One gear on a motor's shaft has to drive two others at once: 100 teeth at a centre distance of 127.5 mm and 30 teeth at 75 mm, all of module 1.5 with 20 degree teeth. The shaft's seat is 16 mm across and 24.5 mm long with a 5 x 5 x 16 mm key; the mating teeth lie from 10 to 25 mm above its shoulder, and a washer and screw hold the gear from above. At peak the motor gives 23 N m, and the mesh with the small gear then carries about 650 N, at up to 200 rpm in a closed casing. Yearly need: 150.

The centres fix the tooth count: 2 x 127.5 / 1.5 - 100 = 70, and the 75 mm centre agrees. The pitch circle is 105 mm.

I make it from C45, turned, broached for the key and hobbed. At 150 a year a hob from stock costs no tooling, and C45 is strong enough unhardened: 650 N over a 15 mm face gives 650 / (15 x 1.5 x 0.42) = 69 MPa at the tooth root.

A 40 mm hub, 10 mm long, stands under the teeth. It lifts them to the level of their mates and makes the bore 25 mm long, so the 16 mm key is held over its whole length. The bore is half a millimetre longer than the seat, so the washer clamps the gear and not the shaft. The teeth are thinned by 0.15 mm for backlash, and the gear is blackened.

The part in build123d (millimetres):

```python
"""Pinion."""

import math
from build123d import *

MODULE = 1.5
PINION_TEETH = 70
BACKLASH = 0.15
GEAR_HUB = 10
GEAR_FACE = 15
GEAR_BORE = 16
CUT = Mode.SUBTRACT
KEYS = {16: (5, 5, 3, 16), 20: (6, 6, 3.5, 25), 25: (8, 7, 4, 40)}  # DIN 6885 A by shaft: width, height, depth in the shaft, length


def polar(r, angle, centre=(0, 0)):
    return (centre[0] + r * math.cos(math.radians(angle)), centre[1] + r * math.sin(math.radians(angle)))


def block(x0, x1, y0, y1, z0, z1, mode=Mode.ADD):
    with Locations(((x0 + x1) / 2, (y0 + y1) / 2, (z0 + z1) / 2)):
        Box(abs(x1 - x0), abs(y1 - y0), abs(z1 - z0), mode=mode)


def half_section(*corners):
    """The face that is revolved about z, through (diameter, z) corners."""
    return Face(Wire.make_polygon([(d / 2, 0, z) for d, z in corners]))


def stepped(z, *steps, lead=0.5, bore=False):
    """Half section of a shaft or a bore from z up, each step (diameter, up to z), with a lead-in on each edge that a mating piece passes."""
    corners, sign = [(0, z)], 1 if bore else -1
    for k, (d, top) in enumerate(steps):
        below, above = (steps[j][0] if 0 <= j < len(steps) else (math.inf if bore else 0) for j in (k - 1, k + 1))
        corners += [(d + 2 * sign * lead, z), (d, z + lead)] if lead and sign * (below - d) > 3.5 * lead else [(d, z)]
        corners += [(d, top - lead), (d + 2 * sign * lead, top)] if lead and sign * (above - d) > 3.5 * lead else [(d, top)]
        z = top
    return half_section(*corners, (0, z))


def bored(z, *steps, lead=0.5):
    revolve(stepped(z, *steps, lead=lead, bore=True), Axis.Z, mode=CUT)


def keyway_top(d):
    return d / 2 + KEYS[d][1] - KEYS[d][2] + 0.3


def keyway(d, z0, z1):
    block(0, keyway_top(d), -KEYS[d][0] / 2, KEYS[d][0] / 2, z0, z1, CUT)


teeth = PINION_TEETH
hub = 40

pitch, pressure = MODULE * teeth / 2, math.radians(20)
base, tip, root = pitch * math.cos(pressure), pitch + MODULE, pitch - 1.25 * MODULE
involute = lambda a: math.tan(a) - a
half = lambda r: math.degrees((math.pi * MODULE / 2 - BACKLASH) / 2 / pitch + involute(pressure) - involute(math.acos(min(base / r, 1))))
radii = [root + (tip - root) * k / 4 for k in range(5)]
edges = []
for k in range(teeth):
    a, b = 360 * k / teeth, 360 * (k + 1) / teeth
    rising, falling = [polar(r, a - half(r)) for r in radii], [polar(r, a + half(r)) for r in radii[::-1]]
    edges += [Edge.make_spline(rising), Edge.make_three_point_arc(rising[-1], polar(tip, a), falling[0]),
              Edge.make_spline(falling), Edge.make_line(falling[-1], polar(root, b - half(root)))]
with BuildPart() as gear:
    with BuildSketch(Plane.XY.offset(GEAR_HUB)):
        add(Face(Wire(edges)))
    extrude(amount=GEAR_FACE)
    revolve(half_section((0, 0), (hub - 1, 0), (hub, 0.5), (hub, GEAR_HUB), (0, GEAR_HUB)), Axis.Z)
    bored(0, (GEAR_BORE, GEAR_HUB + GEAR_FACE))
    keyway(GEAR_BORE, 0, GEAR_HUB + GEAR_FACE)

result = gear.part
```
